Each leg of a spraying drone needs a foot-hold under the hub. Trainees land hard, so this joint is knocked often, and it is washed daily.

The datum is the point where the leg's axis meets the hub's flat underside.

- Leg: 20 mm tube with a 1 mm wall, leaning 20° outward. Its top end stops 8 mm from the datum, measured along the leg.
- An M4 bolt crosses the leg 28 mm from the datum, parallel to the skid.
- Hub: four M5 inserts, at 27 mm inward and ±9 mm along the skid, and at 6 mm outward and ±23 mm. Their bosses, the ribs between them and the hub's outer wall end flush in the underside. The wall crosses 32 to 35 mm outward of the datum.
- Load: up to 1.2 kN along the leg, from a 4.6 kN landing shared by four. When the skids slide, the leg is also bent outward.
- A round cover on the hub comes within 50 mm of the datum on the inner side.
- The leg must be replaceable.
- 1,600 a year.

The part turns a flat face into a socket that leans 20°. It is moulded in PA6-GF30 along the leg's direction, so the socket needs no slide. The flange's faces are slanted, and so are its screw holes, which are drilled afterwards, like the cross bolt's.

The flange is 5 mm thick and takes the four M5 screws. The socket is 29 mm outside and grips 40 mm of tube. Its bore is cut to 20.1 mm afterwards, because moulding draft would leave the leg loose at the mouth.

The leg's end stops on a ledge. That is flat, so it carries the whole ring: 1,200 N / (π × 19 × 1 mm²) = 20 MPa. A drill's point would leave a cone that rises 0.6 mm across the tube's wall, so the leg would stand on its outer edge alone and a hard landing would press that into the nylon. The bore therefore ends flat, 40 mm from the mouth, finished with a flat-ended cutter. The ledge takes the landing, and the M4 cross bolt only keeps the leg in.

Sliding skids bend the leg outward. Six gussets, about 3 mm thick, spread that from the socket to the flange, one of them to the outer toe and the others between the screws. Above the ledge the socket is hollowed out to keep the walls even.

The model, in build123d:

```python
"""Leg seat. A socket on a slanted flange, with gussets to its toe and between its screws.
The origin is the datum; z runs up the leg, 20 degrees off upright, and x outward."""

import math
from build123d import *

DRAFT = 0.6
CLEAR_M5 = 5.5
RIB = 2.0
LEAD_IN = 0.6
TUBE_HOLE = 4.2
LEG_D = 20
LEG_SPLAY = 20
LEG_SINK = 8
LEG_GRIP = 40
SEAT_T = 5
SEAT_SOCKET_D = 29
SEAT_FLOOR = 2.5
SEAT_RELIEF = 1.5
SEAT_SCREWS = [(-27, -9), (-27, 9), (6, -23), (6, 23)]  # outward and along the skid
SEAT_PLAN = [(-32, 15), (-2, 30), (12, 30), (32, 5)]  # one half, seen along the leg; its toe bears under the hub's wall
SEAT_GUSSETS, SEAT_GUSSET_T = (0, 48, 125, 180, 235, 312), 3
CUT = Mode.SUBTRACT
DOWN = (Align.CENTER, Align.CENTER, Align.MAX)


def lean(depth, angle=DRAFT):
    return depth * math.tan(math.radians(angle))


def polar(r, angle):
    return r * math.cos(math.radians(angle)), r * math.sin(math.radians(angle))


def round_body(profile):
    with BuildPart(mode=Mode.PRIVATE) as body:
        with BuildSketch(Plane.XZ):
            Polygon(*profile, align=None)
        revolve(axis=Axis.Z)
    return body.part


def turned(profile, at=Location(), mode=Mode.ADD):
    """A section [(r, z), ...] revolved about the z of its place."""
    add(at * round_body(profile), mode=mode)


def rod(a, b, d, d_end=None, mode=Mode.ADD):
    """A cylinder or cone from point a to point b."""
    way = Vector(b) - Vector(a)
    turned([(0, 0), (d / 2, 0), ((d_end or d) / 2, way.length), (0, way.length)], Plane(a, z_dir=way).location, mode)


def countersunk(at, along, d):
    rod(Vector(at) - Vector(along), Vector(at) + Vector(along) * (d / 2 - 1), d + 2, 2, CUT)


def inset(points, by):
    """An anticlockwise polygon with every side moved inward."""
    out = []
    for before, here, after in zip(points[-1:] + points, points, points[1:] + points[:1]):
        a, b = (Vector(here) - Vector(before)).normalized(), (Vector(after) - Vector(here)).normalized()
        p = Vector(here) + Vector(-a.Y - b.Y, a.X + b.X) * (by / (1 + a.dot(b)))
        out.append((p.X, p.Y))
    return out


def drafted(points, z0, z1, angle=DRAFT):
    """A prism on a polygon that narrows from z0 to z1."""
    foot, head = [[(x, y, z) for x, y in ring] for ring, z in ((points, z0), (inset(points, lean(abs(z1 - z0), angle)), z1))]
    sides = [(foot[k - 1], foot[k], head[k], head[k - 1]) for k in range(len(points))]
    return Solid(Shell([Face(Wire.make_polygon(corners)) for corners in (foot, head, *sides)]))


def oblong(x0, x1, y0, y1):
    return [(x0, y0), (x1, y0), (x1, y1), (x0, y1)]


def rib(a, b, z0, z1, t=RIB, angle=DRAFT):
    way = Vector(b) - Vector(a)
    return Pos(*a) * Rot(0, 0, math.degrees(math.atan2(way.Y, way.X))) * drafted(oblong(0, way.length, -t / 2, t / 2), z0, z1, angle)


LEG_BOLT = LEG_GRIP / 2
SEAT_FACE = Rot(0, LEG_SPLAY, 0)  # the hub's underside, as the leg sees it
LEG_BORE = LEG_D + 0.1


def seat_core():
    """Hollows the socket's top, down to the ledge on which the leg stops."""
    floor, b, r = -LEG_SINK, LEG_D / 2 - 1.25, LEG_D / 2 + 1
    with BuildPart(mode=Mode.PRIVATE) as p:
        rod((0, 0, floor), (0, 0, 12), SEAT_SOCKET_D - 2, SEAT_SOCKET_D - 1.4)
        split(bisect_by=Plane(SEAT_FACE).offset(-SEAT_RELIEF))
        turned([(0, floor), (b, floor), (b + 0.05, floor + SEAT_FLOOR), (r, floor + SEAT_FLOOR), (r + 0.2, 12), (0, 12)])
    return p.part


machined = True

mouth, floor = -LEG_SINK - LEG_GRIP, -LEG_SINK
plan = [*[(x, -y) for x, y in SEAT_PLAN], *reversed(SEAT_PLAN)]
with BuildPart() as p:
    add(drafted(plan, 20, -20, 1))
    with Locations(SEAT_FACE):
        Box(100, 100, SEAT_T, align=DOWN, mode=Mode.INTERSECT)
    with BuildPart():
        add([rib((0, 0), polar(SEAT_SOCKET_D + 10, a), 20, mouth, SEAT_GUSSET_T + 0.5) for a in SEAT_GUSSETS])
        turned([(0, mouth + 4), (SEAT_SOCKET_D / 2 - 2, mouth + 4), (SEAT_SOCKET_D + 3, floor - 8), (SEAT_SOCKET_D + 3, 20), (0, 20)], mode=Mode.INTERSECT)
        add(drafted(inset(plan, 1), 20, mouth, 1), mode=Mode.INTERSECT)
    rod((0, 0, mouth), (0, 0, 8), SEAT_SOCKET_D - 0.8, SEAT_SOCKET_D + 0.6)
    split(bisect_by=Plane(SEAT_FACE), keep=Keep.BOTTOM)
    add(seat_core(), mode=CUT)
    if machined:
        rod((0, 0, mouth), (0, 0, floor), LEG_BORE, mode=CUT)  # by a flat-ended cutter, so that the leg's whole ring stands on the ledge
        countersunk((0, 0, mouth), (0, 0, 1), LEG_BORE + 2 * LEAD_IN)
        rod((0, -LEG_D, floor - LEG_BOLT), (0, LEG_D, floor - LEG_BOLT), TUBE_HOLE, mode=CUT)
        with Locations(SEAT_FACE), Locations(*SEAT_SCREWS):
            Cylinder(CLEAR_M5 / 2, 2 * SEAT_T + 2, mode=CUT)
    else:
        rod((0, 0, mouth), (0, 0, floor), LEG_D - 0.05, LEG_D - 1.05, CUT)

result = p.part
```
